- Clamps a 400 mm diamond saw blade against a keyed inner flange of 130 mm.
- Datum: the blade's outer face; distances outward.
- Inner flange's spigot: 50 mm across, stands out 3.6 mm.
- Shaft: 35 mm up to 15 mm out, then M30 x 2 left hand up to 36.
- Nut: 46 mm across flats, 15 thick.
- Guard: its face lies 27 mm out, with a 64 mm wide opening round the nut.
- Torque: 49 N m, 110 at peak, at 2,930 rpm.
- Constant water and abrasive slurry. The operator removes it at each blade change.
- One per saw, 120 a year.

Blade torque passes by friction, so the clamping force should act far from the centre. The face therefore touches only between 92 and 128 mm in diameter and is relieved by 1 mm inside that. At a mean radius of 55 mm and a friction of 0.15, the peak of 110 N m needs 13 kN from the nut, even if only the keyed side drives.

A pocket 52 mm wide and 5 deep clears the spigot by 1.4 mm, so the flange can't bottom on it. The bore is 35.04, a sliding fit.

At 18 mm thick it reaches 3 mm past the shaft's shoulder, so the nut presses on the flange. The rim is 8 mm thick and the back a cone, which leaves the guard free. It is turned from 304 bar: rust would spoil both the fit and the clamping face.

CAD program (CadQuery, mm):

```python
"""Outer flange."""

import cadquery as cq

LEAD_IN = 0.5
SPINDLE = 35
BLADE_BORE = 50
BLADE_FLANGE_D = 130
OUTER_FLANGE_T = 18


def turned(*points):
    """A body of revolution about z through (radius, z) points."""
    return cq.Workplane("XZ").polyline(points).close().revolve(360, (0, 0), (0, 1))


r, inside, room = BLADE_FLANGE_D / 2, SPINDLE / 2 + 0.02, BLADE_BORE / 2 + 1
disc = turned(
    (r - 1, 0),
    (r, 1),
    (r, 8),
    (34, OUTER_FLANGE_T),
    (inside, OUTER_FLANGE_T),
    (inside, 5 + LEAD_IN),
    (inside + LEAD_IN, 5),
    (room, 5),
    (room, 1),
    (r - 20, 1),
    (r - 19, 0),
)

result = disc
```
